The ball screw of a powered ankle hangs in one double-row bearing, and something must hold that bearing down when the screw pushes up with 4.3 kN. The same part carries the belt's idler.

Datum: the drive housing's top face, on the screw's axis. The bearing's outer ring is 24 mm across and stands 8.3 mm proud. Its inner ring, 14 mm across, turns. The housing has four M3 threads on 22 mm (x) by 26 mm (y).

The screw's pulley turns right above. Its underside is 8.1 mm up. It is hollow there, 28.4 mm across, with the hollow's roof 11.1 mm up. The idler turns on an M5 screw at x −21.5, and must slide between y 13.2 and 17 to tighten the belt. Its bearings start 8.5 mm up, on a 1 mm spacer. The belt pulls with about 100 N.

Two hundred a year. It stays dry.

The bearing reaches higher than the pulley's underside, so a flat plate over it would foul the pulley. The retainer is therefore a cap with a crown that stands inside the pulley's hollow: 27.6 mm across, 0.4 mm clear all round and 0.6 mm under the roof. Its lip over the outer ring is 2.2 mm thick, with a 16 mm hole that clears the turning inner ring.

Round the crown the body is 7 mm deep, which makes it stiff between its screws. It ends 0.5 mm above the housing, so the four M3 screws clamp the bearing and not the housing. Each takes about 1.1 kN of the 4.3 kN. Their heads are sunk 2.9 mm, out of the pulley's way.

The idler's ear is 2.5 mm thick, with its top 7.5 mm up, where the spacer needs it. A slot 5.2 mm wide gives the M5 screw its 3.8 mm of adjustment. All of it is milled from 7075-T6.

The model, in CadQuery:

```python
"""Bearing retainer. A stiff cap over the bearing's outer ring. Its slotted ear carries the idler, which is slid in until the belt is taut.
The solid's origin is on the screw's axis at the ear's underside, 5 mm above the drive housing's top face."""

import math
import cadquery as cq

pocket_r = 4.2
idler_at = (-21.5, 13.9)
idler_slot = (13.2, 17, 5.2)
block_x, block_half, block_z = (-14, 15), 16.8, (-18, 13)  # the drive housing: from x, to x; half its width; from z, to z. Its top face is at 13 here, and bearing_top, crown_top and retainer_z count from the same zero
ring_relief = (16, 0.5)
retainer_t = 2.5
retainer_holes = (22, 26)
bearing_proud, retainer_z, retainer_skirt = 8.3, 18, (24.1, 4.5)  # skirt: bore, depth; it ends short of the housing, so that the retainer clamps the narrowest bearing too
retainer_crown = (27.6, 2.2)
retainer_seat = (6, 2.9)
bearing_top = block_z[1] + bearing_proud
crown_top = bearing_top + retainer_crown[1]
clearances = {2: 2.2, 2.5: 2.9, 3: 3.4, 4: 4.5, 5: 5.5, 6: 6.6}


def band_outline(circles):
    """The outline that a band takes round circles (x, y, radius), listed anticlockwise."""
    normals = []
    for (x0, y0, r0), (x1, y1, r1) in zip(circles, circles[1:] + circles[:1]):
        normals.append(math.atan2(y1 - y0, x1 - x0) - math.acos((r0 - r1) / math.hypot(x1 - x0, y1 - y0)))
    on = lambda c, angle: (c[0] + c[2] * math.cos(angle), c[1] + c[2] * math.sin(angle))
    band = cq.Workplane("XY").moveTo(*on(circles[0], normals[-1]))
    for k, circle in enumerate(circles):
        start, sweep = normals[k - 1], (normals[k] - normals[k - 1]) % (2 * math.pi)
        band = band.threePointArc(on(circle, start + sweep / 2), on(circle, normals[k]))
        band = band.lineTo(*on(circles[(k + 1) % len(circles)], normals[k]))
    return band.close()


def flange(height):
    return cq.Workplane("XY").rect(2 * block_x[1], 2 * block_half).extrude(height).edges("|Z").fillet(4)


x, (near, far, width), corner = idler_at[0], idler_slot, block_x[1] - 5
ear = band_outline([(-corner, corner - 1, 5), (x, far, width), (x, near, width)]).extrude(retainer_t)
slot = (
    cq.Workplane("XY")
    .center(x, (near + far) / 2)
    .slot2D(far - near + width, width, 90)
    .extrude(retainer_t)
)
plate = (
    flange(retainer_t)
    .union(ear)
    .edges("|Z")
    .edges(cq.selectors.NearestToPointSelector((-block_x[1], 5, retainer_t / 2)))
    .fillet(pocket_r)
    .cut(slot)
)

skirt = flange(retainer_skirt[1]).translate((0, 0, -retainer_skirt[1]))
crown = (
    cq.Workplane("XY", origin=(0, 0, retainer_t))
    .circle(retainer_crown[0] / 2)
    .extrude(crown_top - retainer_z - retainer_t)
)
bore = (
    cq.Workplane("XY", origin=(0, 0, -retainer_skirt[1]))
    .circle(retainer_skirt[0] / 2)
    .extrude(bearing_top - retainer_z + retainer_skirt[1])
)

result = (
    plate.union(skirt)
    .union(crown)
    .cut(bore)
    .copyWorkplane(cq.Workplane("XY", origin=(0, 0, crown_top - retainer_z)))
    .hole(ring_relief[0])
    .copyWorkplane(cq.Workplane("XY", origin=(0, 0, retainer_t)))
    .rarray(*retainer_holes, 2, 2)
    .cboreHole(clearances[3], *retainer_seat)
)
```
